- Keeps a 6 kg battery from sliding sideways in a vehicle's hull. The pack is lowered in from above, and one guide stands on each side.
- Datum: top of the tray under the pack, at the pack's middle; x across, y along.
- Pack: 132 wide, 188 long, 152 high, on a 2 mm mat.
- M4 studs stand up through the tray at x = 77.5, y = ±50, and reach 10 mm above it.
- A drive chain runs at x = 95.
- On one side, two stick-on lead clips with bases 20 long and 18 high need a flat face away from the pack, centred at y = ±55 and 47 mm up.
- Load: 3 g sideways, 177 N.
- Dry inside.
- 100 a year.

The guide is an angle of 2 mm 5052, laser-cut and folded once. Its wall stands 0.5 mm from the pack, so the pack drops in without jamming.

The clips set the wall's size: 140 mm long and 60 mm high just holds their bases, with 4 to 5 mm to spare at the edges. The foot is 18 mm wide. That gives the nuts a seat clear of the bend and stays 10 mm from the chain.

The worst case is the whole 177 N on the wall's top edge. It bends the foot by 177 × 60 = 10.6 N m. Across the two 4.5 mm holes, 131 mm of sheet is left, which gives about 120 MPa; 5052-H32 yields near 190. Thinner sheet of 1.5 mm would see over 210 MPa and bend. The piece is symmetrical end to end, so it fits either side of the pack.

The part in build123d (millimetres):

```python
"""Battery guide, drawn on the +x side of the pack. The brief's datum, the tray's top, lies at z = 75 here."""

from build123d import *

BELLY_Z = 73
SHEET_T = 2
BATTERY = (132, 188, 152)
THREAD = {2.5: (0.45, 2.9, 4.5), 3: (0.5, 3.4, 5.5), 4: (0.7, 4.5, 7), 5: (0.8, 5.5, 8.5), 6: (1, 6.6, 10), 8: (1.25, 9, 13)}
UP = (Align.CENTER, Align.CENTER, Align.MIN)
CUT = Mode.SUBTRACT
Z = Vector(0, 0, 1)
SIDES = (1, -1)


def corners(a, b):
    return [(i * a, j * b) for i in SIDES for j in SIDES]


def outline(*points):
    """A face through (x, y), with a radius as a third number: positive rounds that corner, negative chamfers it."""
    with BuildSketch(mode=Mode.PRIVATE) as sketch:
        with BuildLine():
            Polyline(*[p[:2] for p in points], close=True)
        make_face()
        for p in points:
            if len(p) > 2:
                corner = sketch.vertices().sort_by_distance(p[:2])[0]
                fillet(corner, p[2]) if p[2] > 0 else chamfer(corner, -p[2])
    face = sketch.face()
    return face if face.normal_at().Z > 0 else -face


def bent_section(points, t, r):
    """Sheet of thickness t on the right of a line through points, bent to the inside radius r."""
    line = [Vector(*p) for p in points]
    ways = [(b - a).normalized() for a, b in zip(line, line[1:])]
    near, far = [], []
    for p, before, after in zip(line, ways[:1] + ways, ways + ways[-1:]):
        turn = before.cross(after).Z
        radii = ((), ()) if abs(turn) < 1e-9 else ((r,), (r + t,)) if turn > 0 else ((r + t,), (r,))
        q = p + (before + after).cross(Z) * (t / (1 + before.dot(after)))
        near.append((p.X, p.Y, *radii[0]))
        far.append((q.X, q.Y, *radii[1]))
    return outline(*near, *far[::-1])


def rod(d, z0, z1, mode=Mode.ADD):
    with Locations((0, 0, z0)):
        Cylinder(d / 2, z1 - z0, align=UP, mode=mode)


GUIDE_STUDS = corners(BATTERY[0] / 2 + 11.5, 50)
BATTERY_Z, GUIDE_X, GUIDE_FOOT = BELLY_Z + SHEET_T, BATTERY[0] / 2 + 0.5, 18
GUIDE_LINE = [(GUIDE_X + GUIDE_FOOT, BATTERY_Z), (GUIDE_X, BATTERY_Z), (GUIDE_X, BATTERY_Z + 60)]

with BuildPart() as guide:
    extrude(Plane.XZ * bent_section(GUIDE_LINE, SHEET_T, 2), 70, both=True)
    with Locations(*GUIDE_STUDS):
        rod(THREAD[4][1], BATTERY_Z, BATTERY_Z + SHEET_T, CUT)

result = guide.part
```
